Three of these grip a round steel part from outside; 2,400 a year. Heights are measured from the gripper's front face, x from its axis, jaws closed. The gripper hangs down.

The jaw offers a flat face at x 24.5, at least 7.8 wide, from 9 below to 14.5 above the front face. It has M3 threads at 5 below and 3 above, each with a 5 mm sleeve standing 1.4 proud. The body beside it has a radius of 24. Jaws open by 6 mm.

Work measures 25 to 30 mm where gripped. Up to 25 mm of it stands above the grip, often with a shoulder 2 mm larger in diameter that we want to hook under. A cover lies 0.5 below the front face. The tips may hang 51 below, and with jaws open everything must stay in a 95 mm circle, screw heads included. Grip is up to 150 N per finger; the parts are oily.

The work sets the inner side. The nose stands at x 11, so three of them close to a 22 mm circle and open to 34, past a 32 mm shoulder. It is 10 high, bevelled to a 4 mm wide face, with a 1.5 mm flat ledge on top for the shoulder and then a 5 mm throat radius. The tip is 39 below the front face, which leaves 28.5 between ledge and cover.

The finger is 8 thick and 53.5 long, milled from C45 and nickel plated against rust. A step fits over the jaw and leaves a root 8 deep. At the lower screw the moment is 150 x 29 = 4,350 Nmm. Counting only the 5.8 mm behind the sleeve seat, 4.6 wide beside the hole, that is about 170 MPa.

Sleeve seats are 5 H7 and 1.6 deep, so the faces close first. With M3 heads outside, the open fingers need an 84 mm circle. A 7 mm cross hole passes through near the tip.

The model, in CadQuery:

```python
"""Finger."""

import cadquery as cq

M3_CLEAR = 3.4
FACE_Z = 39  # front face above the finger tips
EDGE = 0.2
POST_IN = 17.5
POST_OUT = 24.5
POST_H = 9
SCREW_PITCH, SCREW_FROM_TIP = 8, 4
SCREW_Z = (SCREW_FROM_TIP - POST_H, SCREW_FROM_TIP + SCREW_PITCH - POST_H)
SEAT_D = 5
FINGER_SEAT_DEPTH = 1.6
SEAT_PILOT_D, SEAT_PILOT_DEPTH = SEAT_D - 0.2, FINGER_SEAT_DEPTH + 0.6  # room for the reamer's lead in the finger
FINGER_L, FINGER_T, FINGER_OUT = 53.5, 8, 32.5
FINGER_STEP = FACE_Z - POST_H - 0.2
NOSE_X, NOSE_H, NOSE_BEVEL, THROAT_R, HEEL_BEVEL = 11, 10, 2, 5, 7  # the noses stand on a circle of 22 to 34, and grip work of 23 to 33
EYE_D, EYE_X, EYE_Z = 7, 23, 9.5

finger = (
    cq.Workplane("XZ")
    .moveTo(NOSE_X, 0)
    .lineTo(FINGER_OUT - HEEL_BEVEL, 0)
    .lineTo(FINGER_OUT, HEEL_BEVEL)
    .lineTo(FINGER_OUT, FINGER_L)
    .lineTo(POST_IN, FINGER_L)
    .lineTo(POST_IN, NOSE_H + THROAT_R)
    .tangentArcPoint((POST_IN - THROAT_R, NOSE_H), relative=False)
    .lineTo(NOSE_X, NOSE_H)
    .close()
    .moveTo(EYE_X, EYE_Z)
    .circle(EYE_D / 2)
    .extrude(FINGER_T / 2, both=True)
    .faces("|Y")
    .edges()
    .chamfer(EDGE)
)

# Bevels of the gripping nose
finger = finger.cut(
    cq.Workplane("XY")
    .pushPoints([(NOSE_X, side * FINGER_T / 2) for side in (-1, 1)])
    .polygon(4, 2 * NOSE_BEVEL)
    .extrude(NOSE_H + THROAT_R)
)

# Step for the jaw's post, with the sleeve seats
finger = finger.cut(
    cq.Workplane("XZ")
    .moveTo(0, FINGER_STEP)
    .rect(POST_OUT, FINGER_L, centered=False)
    .extrude(FINGER_T, both=True)
)
screws = [(z, 0) for z in SCREW_Z]
finger = (
    finger.copyWorkplane(cq.Workplane("ZY", origin=(POST_OUT, 0, FACE_Z)))
    .pushPoints(screws)
    .cskHole(SEAT_D, SEAT_D + 2 * EDGE, 90, FINGER_SEAT_DEPTH)
    .pushPoints(screws)
    .hole(SEAT_PILOT_D, SEAT_PILOT_DEPTH)
    .pushPoints(screws)
    .hole(M3_CLEAR, FINGER_OUT - POST_OUT)
)

result = finger
```
